This upright wall closes the back of a small classroom robot and holds its long plates together. Seen from the robot's front, with the wall's centre as datum, two bay sides arrive edge-on at x = ±25 mm, with 5 mm teeth at y = -30, -20 and -10. Two neck sides arrive at x = ±15, with teeth at y = 0, 10 and 20. All these plates are 4.9 mm thick. Two uprights stand at x = ±35, each with seven teeth from y = -30 to 30 on a 10 mm pitch, to mesh with the wall's side edges.

A controller board is carried 3 mm behind the wall, with holes at (24.1, 20.0), (-24.1, 18.8), (19.1, -32.0) and (-8.9, -32.0). Pupils may pull with 10 N on plugs 46 mm behind the wall. They rebuild it up to 50 times, without glue, and like spare grid holes. 1,000 are needed a year.

Twelve teeth from four plates must enter one face and fourteen more must mesh at its edges, so the wall is one flat plate on their 10 mm grid. It is routed from solid PVC, which doesn't crush under repeated pushing as foam would, and skimmed to 4.9 mm. Sheet sold as 5 mm may be as thin as 4.8, which can't be skimmed to size, so each sheet is measured first and any under 4.9 mm is turned away.

Seven teeth across put the side edges in the uprights' planes. Eight teeth up each side straddle the upright's seven. That makes 74.9 x 84.9 mm.

The controller is held by tapping screws in four 1.8 mm pilots. A 10 N pull downward at 46 mm, over about 52 mm between screw rows, puts some 4.5 N on each upper screw. A grid hole within 5 mm of a pilot would break into its wall or leave it thin, so four are left out. Of the 38 that remain, twelve take teeth and the rest stay free. Each hole has round corner reliefs for the cutter and grips a tooth only between two of its four rounded crests, 4.96 mm apart.

The part in CadQuery (millimetres):

```python
"""Rear wall."""

import math
import cadquery as cq

CELL = 5  # sheet as sold, tooth, notch and hole
PITCH = 2 * CELL
THICK = 4.9  # toothed plates are skimmed, so that no fit hangs on the sheet's +-0.2
GRIP = 0.02  # a bead's crest stands so far proud of its cell
BEAD_R, BEAD_H = 0.8, 0.1  # across each flank of a tooth
LEAD_IN = 0.3  # chamfer at a tooth's tip
SLOT = CELL - 2 * GRIP  # a notch or hole, from crest to crest
NOTCH_W = SLOT + 2 * BEAD_H
RELIEF_R = 1.2  # the cutter's round relief in inner corners
RELIEF_IN = 0.65  # its centre, from both sides of the corner
DECK_Z = 44.5  # a height above the floor; this wall's centre lies one CELL higher
PILOT_22 = 1.8  # for 2.2 mm tapping screws
STACK_W = 53.34
STACK_HOLES = [(13.97, 2.54), (15.24, 50.8), (66.04, 7.62), (66.04, 35.56)]
STACK_TOP = DECK_Z + 39
UNDERSIDE = cq.Plane.XY((0, 0, -THICK / 2))


def cutout(w, h, inset_x=RELIEF_IN, inset_y=RELIEF_IN):
    """A rectangular opening with a round relief in each corner."""
    return (
        cq.Workplane(UNDERSIDE)
        .rect(w, h)
        .extrude(THICK)
        .rarray(w - 2 * inset_x, h - 2 * inset_y, 2, 2)
        .circle(RELIEF_R)
        .extrude(THICK)
    )


def lattice_hole():
    """Four round reliefs, and between them four rounded crests that take a tooth either way round."""
    relief = cq.Vector(SLOT / 2 - RELIEF_IN, SLOT / 2 - RELIEF_IN, 0)
    crest_r = (RELIEF_IN ** 2 + relief.y ** 2 - RELIEF_R ** 2) / (2 * (RELIEF_R - RELIEF_IN))
    blend = relief + (cq.Vector(SLOT / 2 + crest_r, 0, 0) - relief).normalized() * RELIEF_R
    quarter = [cq.Vector(blend.x, -blend.y, 0), cq.Vector(SLOT / 2, 0, 0), blend, relief + relief.normalized() * RELIEF_R]
    turns = [(1, 0), (0, 1), (-1, 0), (0, -1)]  # cosine and sine
    points = [(c * p.x - s * p.y, s * p.x + c * p.y) for c, s in turns for p in quarter]
    outline = cq.Workplane(UNDERSIDE).moveTo(*points[0])
    for n in range(0, len(points), 2):
        outline = outline.threePointArc(points[n + 1], points[(n + 2) % len(points)])
    return outline.close().extrude(THICK)


def notch(deep=SLOT, corner=False):
    """The room between two teeth, or at a plate's corner, about the line of their tips. Each flank has a bead and a lead-in."""
    w, h = (THICK + NOTCH_W, THICK + NOTCH_W) if corner else (NOTCH_W, THICK + deep)
    beads = w + 2 * (BEAD_R - BEAD_H)
    room = (
        cutout(w, h, RELIEF_IN + BEAD_H, RELIEF_IN + BEAD_H * corner)
        .polarArray(w / 2, 0, 360, 4 if corner else 2)
        .polygon(4, 2 * LEAD_IN)
        .extrude(THICK)
        .rarray(beads, THICK, 2, 2)
        .circle(BEAD_R)
        .cutBlind(THICK)
    )
    if corner:
        room = room.rarray(THICK, beads, 2, 2).circle(BEAD_R).cutBlind(THICK)
    return room


def lattice(nx, ny, hole):
    """A plate of nx by ny teeth, with a hole at each place of its grid that hole() allows."""
    w, h = nx * PITCH + THICK, ny * PITCH + THICK
    xs, ys = ([(n - (teeth - 2) / 2) * PITCH for n in range(teeth - 1)] for teeth in (nx, ny))
    notches = [cq.Location((x, side * h / 2, 0)) for x in xs for side in (-1, 1)]
    notches += [cq.Location((side * w / 2, y, 0), (0, 0, 1), 90) for y in ys for side in (-1, 1)]
    holes = [(x, y) for x in xs for y in ys if hole(x, y)]
    return (
        cq.Workplane(UNDERSIDE)
        .rect(w, h)
        .extrude(THICK)
        .cut(cq.Workplane("XY").rarray(w, h, 2, 2).eachpoint(notch(corner=True)))
        .cut(cq.Workplane("XY").pushPoints(notches).eachpoint(notch()))
        .cut(cq.Workplane("XY").pushPoints(holes).eachpoint(lattice_hole()))
    )


pilots = [(STACK_W / 2 - y, STACK_TOP - x - DECK_Z - CELL) for x, y in STACK_HOLES]  # for the controller
plate = (
    lattice(7, 8, lambda x, y: all(math.dist((x, y), p) > CELL for p in pilots))
    .pushPoints(pilots)
    .circle(PILOT_22 / 2)
    .cutBlind(THICK)
)

result = plate
```
